A small video camera watches a cutter inside a flooded sewer, and this case holds and seals it; six are needed a year. Lengths are from the front face. At the front come a ring with an M52 × 1 thread, 6 long, then a window 48 × 4 mm on a 1 mm gasket of 42 bore. Behind the window sits a lamp board 41 mm across, held by two M2.5 screws on a 31 circle. The video module has an M12 × 0.5 lens barrel; its body, 20 mm across, reaches to 48. A tail closes the rear at 88 with an M30 × 1 thread, 6 long, and a ring that seals in a 31 mm bore. A clamp of 36 bore grips the case from 66 to 80. A wear block of 30 mm radius is held on the head by an M3 screw 3 from the front. Knocks and grit are usual.

The window needs a 60 mm head and the clamp a 36 mm barrel, so the case is a stepped tube, turned from both ends of one 6061 bar and anodised. With no joint between head and barrel, only the window and the tail need seals.

A web from 18 to 24 divides it. The lens screws into its middle, the lamp board onto its front, and a 5 mm hole lets the lamps' lead through. The window's seat is at 10.85, so the ring squeezes the gasket by 0.15 mm when it is flush.

The barrel's bore is 27 mm, which passes the module from behind and leaves a 4.5 mm wall. At the rear it opens to the M30 thread and the 31 mm sealing bore. A 0.4 mm chamfer would open that bore's mouth to only 31.8, but the tail's ring, 28 × 2, is 32 across, so the edge could nick it as the tail is screwed in, and the case might then leak. The mouth is therefore opened to 32.2 by a taper at 20° to the axis, 1.65 long, with its inner edge rounded to 0.5; the ring's groove starts 2.2 from the end, so the ring still seals in the plain bore.

A round case gives no grip when ring or tail is tightened, so a notch 12 wide and 2.2 deep in the head takes a hook spanner. The head also has four grooves, 1.2 wide and 1.5 deep, with broken edges.

The part in CadQuery (millimetres):

```python
"""Camera case. +x is up."""

import math
import cadquery as cq

PITCH = {2.5: 0.45, 3: 0.5, 4: 0.7, 5: 0.8, 6: 1, 8: 1.25, 10: 1.5}  # ISO 261, coarse
SLIP = 0.04
LEAD = 0.5
EDGE = 0.3
CAMERA_HEAD_D = 60
CAMERA_HEAD_LENGTH = 22
BARREL_D = 36
BARREL_END = 88
CAMERA_GROOVES = (5.5, 8.5, 11.5, 14.5)
CAMERA_GROOVE = 1.2
GROOVE_EDGE = 0.2
BEZEL_THREAD, BEZEL_LENGTH, WINDOW_D, WINDOW_THICK, LAMP_ROOM_D, LAMP_FLOOR, WEB_END, TAIL_THREAD = 52, 6, 48, 4, 42, 18, 24, 30
LAMP_SCREW_R = 15.5
LAMP_WIRE_R = 10.5
TAIL_MOUTH_D, TAIL_LEAD, TAIL_LEAD_ROUND = 32.2, 1.65, 0.5  # the tail ring's lead-in, at 20 degrees: wider than the free ring, and ends short of its groove
SIGHT_ANGLE = -15
SIGHT_Z = 3
NOTCH_ANGLE, NOTCH_WIDTH, NOTCH_LENGTH, NOTCH_DEPTH, NOTCH_CORNER = 65, 12, 10.5, 2.2, 2.2  # a hook spanner holds the case here
UP = (0, 0, 1)


def sin(angle):
    return math.sin(math.radians(angle))


def cos(angle):
    return math.cos(math.radians(angle))


def radial(r, z, a):
    return cq.Workplane(cq.Plane(origin=(r * cos(a), r * sin(a), z), xDir=UP, normal=(cos(a), sin(a), 0)))


def section(*corners):
    """The half section of a round piece from its (radius, z) corners; a third number chamfers that corner."""
    points = []
    for before, corner, after in zip(corners[-1:] + corners[:-1], corners, corners[1:] + corners[:1]):
        for other in (before, after) if len(corner) == 3 else (corner,):
            step = corner[2] / math.dist(corner[:2], other[:2]) if other is not corner else 0
            points.append((corner[0] + (other[0] - corner[0]) * step, corner[1] + (other[1] - corner[1]) * step))
    return points


def tapped(plane, points, d, depth):
    """A blind thread, drilled two pitches deeper."""
    holes = plane.pushPoints(points)
    return holes.circle(d / 2).extrude(depth).union(holes.circle((d - PITCH[d]) / 2).extrude(depth + 2 * PITCH[d], combine=False))


WINDOW_SEAT = BEZEL_LENGTH + WINDOW_THICK + 0.85


def grooved(r, starts, width, depth, *edge):
    """With an edge, both lips are chamfered by it."""
    return [point for z in starts for point in ((r, z, *edge), (r - depth, z), (r - depth, z + width), (r, z + width, *edge))]


CAMERA_SECTION = section(
    (BEZEL_THREAD / 2, 0, EDGE), (CAMERA_HEAD_D / 2, 0, 1), *grooved(CAMERA_HEAD_D / 2, CAMERA_GROOVES, CAMERA_GROOVE, 1.5, GROOVE_EDGE), (CAMERA_HEAD_D / 2, CAMERA_HEAD_LENGTH, 1), ((BARREL_D - SLIP) / 2, CAMERA_HEAD_LENGTH),
    ((BARREL_D - SLIP) / 2, BARREL_END, LEAD), (TAIL_MOUTH_D / 2, BARREL_END), (15.5, BARREL_END - TAIL_LEAD), (15.5, BARREL_END - 6), (TAIL_THREAD / 2, BARREL_END - 6), (TAIL_THREAD / 2, BARREL_END - 12), (15.2, BARREL_END - 12), (15.2, BARREL_END - 14.5),
    (13.5, BARREL_END - 14.5), (13.5, WEB_END), (0, WEB_END), (0, LAMP_FLOOR), (LAMP_ROOM_D / 2, LAMP_FLOOR), (LAMP_ROOM_D / 2, WINDOW_SEAT), (WINDOW_D / 2 + 0.1, WINDOW_SEAT),
    (WINDOW_D / 2 + 0.1, BEZEL_LENGTH + 1.5), (BEZEL_THREAD / 2 + 0.2, BEZEL_LENGTH + 1.5), (BEZEL_THREAD / 2 + 0.2, BEZEL_LENGTH - 1), (BEZEL_THREAD / 2, BEZEL_LENGTH - 1))
LAMP_SCREWS = [(LAMP_SCREW_R, 0), (-LAMP_SCREW_R, 0)]

case = (
    cq.Workplane("XZ")
    .polyline(CAMERA_SECTION)
    .close()
    .revolve(360, (0, 0, 0), (0, 1, 0))
    .edges("%CIRCLE")
    .filter(lambda e: abs(e.Center().z - (BARREL_END - TAIL_LEAD)) < SLIP)
    .fillet(TAIL_LEAD_ROUND)
)

floor = cq.Workplane("XY", origin=(0, 0, LAMP_FLOOR))
notch = (
    radial(CAMERA_HEAD_D / 2, 0, NOTCH_ANGLE)
    .placeSketch(cq.Sketch().rect(2 * NOTCH_LENGTH, NOTCH_WIDTH).vertices().fillet(NOTCH_CORNER))
    .extrude(-NOTCH_DEPTH)
)
case = (
    case
    .cut(floor.circle(12 / 2).extrude(WEB_END - LAMP_FLOOR))  # S-mount, M12 x 0.5
    .cut(cq.Workplane("XY", origin=(0, LAMP_WIRE_R, LAMP_FLOOR)).circle(5 / 2).extrude(WEB_END - LAMP_FLOOR))
    .cut(tapped(cq.Workplane("XY", origin=(0, 0, LAMP_FLOOR)), LAMP_SCREWS, 2.5, 4))
    .cut(radial(CAMERA_HEAD_D / 2, SIGHT_Z, SIGHT_ANGLE).circle(3 / 2).extrude(-5))
    .cut(notch)
)

result = case
```
